Needed: 450 small stops a year, three for each steel desk, one behind the door and one behind each of two drawer fronts. The door shuts against its stop, and all three locks catch behind theirs. Depths count from the desk's front face: the door's rear edge comes to 24 mm, and the lock's cam turns with its front at 30.5 mm. The cam is 42 mm long and 18 mm wide. The door's lock sits 64 mm from the nearest frame tube, and the drawers' locks 44 mm. The frame is mild steel, welded and then painted. Someone may pull at a locked front with 300 N.

One piece should serve all three places, so the door's lock sets its reach. The cam ends 64 − 42 = 22 mm from the tube. A stop that stands out 30 mm gives it 8 mm to catch on, and at the drawers the overlap is 28 mm. Between the door's edge and the cam there are 6.5 mm. Plate of 6 mm fills that and leaves the cam half a millimetre to turn freely.

The stop is a plain rectangle, 30 x 60 mm, laser-cut from S235 like the frame, and welded on by its long edge. At the drawers the cam ends 44 − 42 = 2 mm from the tube, where a fillet behind the stop would block it. So the seam is a 3 mm fillet behind the stop, in two lengths of 13 mm at the ends of that edge, which is straight for 56 mm between its rounded corners, and the 30 mm between them stay bare. The front stays bare too, for the door's edge. The 60 mm is far wider than the cam, so the stop need not be placed exactly along the tube; 4 mm either way does no harm. A pull of 300 N at the tip gives 9 N m on a section of 360 mm³, or 25 MPa. Over the plate's 6 mm that pulls at the seam with 1500 N, on 2 x 13 x 2.1 = 55 mm², or 27 MPa. The corners have a 2 mm radius.

The model, in FreeCAD:

```python
"""Door stop."""

import FreeCAD as App
import Part
from FreeCAD import Vector

STRIKE = (30, 60, 6)


def block(x0, x1, y0, y1, z0, z1, radius=0):
    """A box between its faces, with rounded upright edges."""
    box = Part.makeBox(x1 - x0, y1 - y0, z1 - z0, Vector(x0, y0, z0))
    if not radius:
        return box
    upright = [e for e in box.Edges if e.BoundBox.ZLength > (z1 - z0) / 2]
    return box.makeFillet(radius, upright)


def make_door_stop():
    """The door shuts against it; the locks' cams turn behind it.
    x = 0 is the edge on the tube; z = 0 is the face toward the door, 24 mm behind the desk's front, and z runs to the rear."""
    out, wide, t = STRIKE
    return block(0, out, -wide / 2, wide / 2, 0, t, 2)


result = make_door_stop()
Part.show(result)
```
